A rack drawer's folded sheet side and the slide behind it end in raw edges at the front, where hands pass; this piece covers them. Take the inner face of the 1.5 mm side sheet as zero, outward positive, and the sheet's front end for depth. The unit is 43 mm high and the drawer's edge reaches 10.85 mm out; a fixed strike stands at 12.7 mm. The slide's channel is 15.6 mm high inside, centred in the height, with its web's inner face at 3 mm and another slide part running at 7.5 mm. The web has an opening 6 mm high and 4.3 mm long, starting 10.2 mm back. The drawer's deck ends 6.5 mm ahead of the sheet. It must go on by hand and resist fingers pulling at it. Both sides of 2,000 drawers a year need one.

To go on by hand without screws, the cap snaps into the opening in the slide's web and is glued there. I mould it in flame-retardant ABS.

The body is 42 mm high, 10.85 mm wide and 5.9 mm deep, so it stays within the drawer's edge and ahead of the sheet. It is hollowed from the outer side, leaving a 1.8 mm skin on the side that faces the drawer's middle, with that face's edges rounded 0.7 mm.

Three fingers, 1.6 mm thick, slide into the channel along its web. The outer two span 15.2 mm of the 15.6 and keep the cap upright. The middle one has a barb 0.7 mm high, with a slope for entry and a square face against pulling. Bending it 0.7 mm at about 11 mm from its root strains it 1.5 x 1.6 x 0.7 / 11² = 1.4 %, which ABS takes for a single fitting.

The barb holds only against a pull straight forward. The channel is open on its outer side, and with the drawer out nothing stands beyond the fingers there, so on the barb alone a cap pulled 0.7 mm outward comes off. I therefore glue it as well: instant adhesive between all three fingers and the web, over the 10 mm ahead of the opening, with the web first wiped free of grease. The glue goes on the fingers in a thin film. Only the middle one has a barb to keep it off the web, so the cap is pushed in about 1 mm outward of its place; otherwise the outer two would wipe their glue away. Once it meets the slide's end it is pressed inward, which drops the barb into the opening, and is held inward and back against that end until the glue sets, so that this end takes the tilt when someone pulls.

The bond covers (2.6 + 7 + 2.6) x 10 = 122 mm². Fingertips pulling outward with 30 N load it with 30 / 122 = 0.25 N/mm² on average, where instant adhesive holds about 5 between ABS and zinc-plated steel. The large margin is for peeling, which starts at the front edge.

Everything is symmetrical about the middle height, so one mould serves both sides.

The part in OpenSCAD (millimetres):

```openscad
/*
End cap. Closes the wall and the rail; the barb on its finger snaps into the rail's web, and all three fingers are glued to it.

Drawn in its place on the rack's right side: x runs outward from the rack's centre line, y backward, z up from the unit's underside.
The side sheet's inner face is at x = 193.15, and its front end at y = 23.5.
*/

$fn = 96;

T_ARM = 3;
T = 1.5;
DRAFT = 1;
LCD_W = 358.5;
SPACER = 9;
PAD_T = 1.25;
WASHER_T = 0.8;
CHEEK_POST_L = 10;
LID_PLAY = 0.25;
ARM_OUT = LCD_W / 2 + SPACER + PAD_T - LID_PLAY;
BRACKET_X = ARM_OUT - T_ARM - 2 * WASHER_T;
SLIDE_X = BRACKET_X + CHEEK_POST_L;
H = 43;
MID = H / 2;
SLIDE_Y = 23.5;
PAN_X = 204;
CAP_Y = 17.5;
BARB_Y = 34;
FINGER_T = 1.6;
FINGER_Z = 7.6;

x0 = SLIDE_X - T;
web = SLIDE_X + T;
back = SLIDE_Y - 0.1;

CORNER_R = 1;
EDGE_R = 0.7;
eps = 0.01;

// A box between limits.
module block(x, y, z) {
    translate([x[0], y[0], z[0]])
        cube([x[1] - x[0], y[1] - y[0], z[1] - z[0]]);
}

// Stands its children on the cap's mouth: their x runs up, their z inward.
module mouth() {
    translate([PAN_X, (CAP_Y + back) / 2, MID])
        rotate([0, -90, 0])
            children();
}

// One corner of the shell: a drafted post with a rounded end.
module corner_post(h) {
    a = DRAFT / 2;
    zc = h - EDGE_R;
    rc = CORNER_R - zc * tan(a) - EDGE_R / cos(a);
    steps = $fn / 4;
    rotate_extrude()
        polygon(concat(
            [[0, 0], [CORNER_R, 0]],
            [for (i = [0 : steps])
                let (t = a + (90 - a) * i / steps)
                [rc + EDGE_R * cos(t), zc + EDGE_R * sin(t)]],
            [[0, h]]
        ));
}

module shell() {
    u = (H - 1) / 2 - CORNER_R;
    v = (back - CAP_Y) / 2 - CORNER_R;
    hull()
        for (i = [-1, 1], j = [-1, 1])
            translate([i * u, j * v, 0])
                corner_post(PAN_X - x0);
}

// The pocket's size at a depth h below the mouth.
function pocket_size(h) =
    [H - 4.6, back - CAP_Y - 3.4] - 2 * h * tan(DRAFT / 2) * [1, 1];

module pocket() {
    depth = PAN_X - x0 - 1.8;
    outer = pocket_size(-eps);
    inner = pocket_size(depth);
    translate([0, 0, -eps])
        linear_extrude(depth + eps, scale = [inner[0] / outer[0], inner[1] / outer[1]])
            square(outer, center = true);
}

module barb() {
    translate([0, 0, MID - 2.5])
        linear_extrude(5)
            polygon([
                [web + eps, BARB_Y],
                [web + eps, BARB_Y + 3.5],
                [web, BARB_Y + 3.5],
                [web - 0.7, BARB_Y + 0.7],
                [web - 0.7, BARB_Y]
            ]);
}

union() {
    mouth()
        difference() {
            shell();
            pocket();
        }

    for (z = [[-FINGER_Z, -5], [-3.5, 3.5], [5, FINGER_Z]])
        block([web, web + FINGER_T], [back - 1, BARB_Y + 5], [MID + z[0], MID + z[1]]);

    barb();
}
```
